A 510 g toy coach runs into skirting boards at 1 m/s. Each end needs a bright wrap-round bumper, the same piece front and rear: 200,000 a year.

Datum: the foremost point of the end panel, heights from the ground.
- The end panel is 0.25 mm sheet, 82 mm wide. Its front is bowed at 170 mm radius and its corners have 17 mm radius. Its foot is at 12.5 mm. Its back is open during assembly. It is slotted 17.3 mm up for the bumper's tabs: 15 mm either side of the centre line, and from 49° to 80° round each corner, measured from straight ahead. The corner slots are long so that the bumper slides on from the front.
- The chassis rim stands 1.2 mm out from the panel, 11.9 to 12.5 mm up, and should be hidden.
- Ribs on the panel begin 19 mm up. Headlamps higher up stand out 2.2 mm and must not touch the wall first.
- The side panels begin 20.5 mm back.
- The carton allows 24 mm in front of the panel and 50 mm either side of the centre line.
- Children handle it, and it is wiped damp.

The blow is ½ x 0.51 x 1² = 0.26 J, and it should reach the end panel without the bumper folding. I use 0.4 mm DC01 steel with a flat top shelf that runs back to the panel. The shelf can carry a blow back edge-on, where sheet is stiff, but only one that lands close to its own height.

Below the shelf the bumper is plain. It stands 5.5 mm ahead of the panel, well beyond the headlamps. Its front runs from 17.5 mm down to 10.5 mm, which covers the chassis rim. The ends wrap back to 16 mm, short of the side panels.

It is drawn, then trimmed. Edges of 1.6 mm radius suit both the draw and the hand. Two tabs near the middle and one at each corner fold behind the panel, so the ends cannot spring out. The cut edges are buffed before nickel plating. With a 1.2 mm step in the front at 14 mm height, for a second bend along the length, a wall touches the step first, no higher than 12.4 mm. That is 5 mm below the shelf, so the blow bends the front instead. At 200 N/mm² yield, 0.4 mm sheet gives way at 200 x 0.4² / 4 = 8 N mm per mm of length, which is 8 / 5 = 1.6 N per mm at that lever. Even the full 88 mm width then holds only about 140 N, and 260 N mm / 140 N is about 2 mm of folding.

So the front has no step. It meets a wall up to 15.9 mm, where its edge radius runs into the shelf. That is 1.4 mm below the middle of the shelf, and the same sum gives 8 / 1.4 = 5.7 N per mm, which is over three times as much but doesn't rule out a fold: the full 86 mm width then holds about 490 N, and 260 N mm / 490 N is still about 0.5 mm. Whether a blow then leaves a dent is still to be tested.

The part in FreeCAD (millimetres):

```python
"""Bumper."""

import math

import FreeCAD as App
import Part
from FreeCAD import Vector

TIN = 0.25
BUMPER_T = 0.4
TAB_W = 3
TAB_LEG = 2.2
PLAY = 0.1  # between loose pressings and mouldings
EDGE_R = 0.8
HALF = 42
WAIST_Z = 53
SIDE_REAR = 117
TAIL_X = 147
END_HALF = 41
BOW_R = 170
CORNER_R = 17
BUMPER_TOP, BUMPER_FOOT, BUMPER_WRAP = 17.5, 10.5, 16
BUMPER_OUT, BUMPER_HALF, BUMPER_R, BUMPER_EDGE = 5.5, 43, 19, 1.6
BUMPER_TAB = 15
WRAP_TAB = 72
TAIL_L = TAIL_X - SIDE_REAR
X = Vector(1, 0, 0)
Z = Vector(0, 0, 1)
BOTH = (-1, 1)


def site(root, way, fold):
    return App.Placement(root, App.Rotation(fold, way.cross(fold), way, "ZXY"))


def nearest_edge(shape, point):
    return min(shape.Edges, key=lambda e: e.CenterOfMass.distanceToPoint(point))


def tabs(sites, grip, t=TIN):
    """Tabs that pass through grip of other pieces and are folded flat behind them."""
    profile = [
        (-t / 2, -t),
        (t / 2, -t),
        (t / 2, grip),
        (TAB_LEG, grip),
        (TAB_LEG, grip + t),
        (-t / 2, grip + t),
    ]
    points = [Vector(x, -TAB_W / 2, z) for x, z in profile]
    tab = Part.Face(Part.makePolygon(points + points[:1])).extrude(Vector(0, TAB_W, 0))
    tab = tab.makeFillet(1.5 * t, [nearest_edge(tab, Vector(-t / 2, 0, grip + t))])
    tab = tab.makeFillet(t / 2, [nearest_edge(tab, Vector(t / 2, 0, grip))])
    placed = []
    for place in sites:
        piece = tab.copy()
        piece.Placement = place
        placed.append(piece)
    return placed


def corner_centre(tip, half, corner):
    y = half - corner
    return tip + BOW_R - math.sqrt((BOW_R - corner) ** 2 - y**2), y


def end_plan(tip, half, corner, back, inset=0):
    """Plan of a bowed end that points to -x."""
    cx, cy = corner_centre(tip, half, corner)
    r = corner - inset
    start = math.asin(cy / (BOW_R - corner))  # where the bow runs into the corner
    middle = (start + math.pi / 2) / 2
    bow_x, bow_y = cx - r * math.cos(start), cy + r * math.sin(start)
    mid_x, mid_y = cx - r * math.cos(middle), cy + r * math.sin(middle)
    flank = half - inset
    a = Vector(back, -flank, 0)
    b = Vector(cx, -flank, 0)
    c = Vector(bow_x, -bow_y, 0)
    d = Vector(bow_x, bow_y, 0)
    e = Vector(cx, flank, 0)
    f = Vector(back, flank, 0)
    return Part.Face(Part.Wire([
        Part.LineSegment(a, b).toShape(),
        Part.Arc(b, Vector(mid_x, -mid_y, 0), c).toShape(),
        Part.Arc(c, Vector(tip + inset, 0, 0), d).toShape(),
        Part.Arc(d, Vector(mid_x, mid_y, 0), e).toShape(),
        Part.LineSegment(e, f).toShape(),
        Part.LineSegment(f, a).toShape(),
    ]))


SHELF_Z = BUMPER_TOP - BUMPER_T / 2
BUMPER_SITES = [
    site(Vector(BOW_R - math.sqrt(BOW_R**2 - y**2) - PLAY, y, SHELF_Z), X, -Z)
    for y in (-BUMPER_TAB, BUMPER_TAB)
]
CORNER_X, CORNER_Y = corner_centre(0, END_HALF, CORNER_R)
WRAP_SITES = []
for s in BOTH:
    way = Vector(math.cos(math.radians(WRAP_TAB)), -s * math.sin(math.radians(WRAP_TAB)), 0)
    root = Vector(CORNER_X, s * CORNER_Y, SHELF_Z) - way * (CORNER_R + PLAY)
    WRAP_SITES.append(site(root, way, -Z))


def bumper_form(inset=0):
    """The front is plain, so that a wall meets it close under the shelf."""
    top = BUMPER_TOP - inset
    plan = end_plan(-BUMPER_OUT, BUMPER_HALF, BUMPER_R, TAIL_L, inset)
    form = plan.extrude(Vector(0, 0, top))
    rim = [
        e for e in form.Edges
        if e.CenterOfMass.z > top - 0.01 and e.CenterOfMass.x < TAIL_L - 0.01
    ]
    return form.makeFillet(BUMPER_EDGE - inset, rim)


outline = Part.makeBox(
    TAIL_L, 4 * HALF, WAIST_Z, Vector(BUMPER_WRAP - TAIL_L, -2 * HALF, BUMPER_FOOT)
)
outline = outline.makeFillet(EDGE_R, [e for e in outline.Edges if e.BoundBox.YLength > HALF])

bumper = (
    bumper_form()
    .cut(bumper_form(BUMPER_T))
    .common(outline)
    .cut(end_plan(0, END_HALF, CORNER_R, TAIL_L, -PLAY / 2).extrude(Vector(0, 0, WAIST_Z)))
)
bumper = bumper.multiFuse(tabs(BUMPER_SITES + WRAP_SITES, TIN + 2 * PLAY, BUMPER_T))

result = bumper.removeSplitter()
Part.show(result)
```
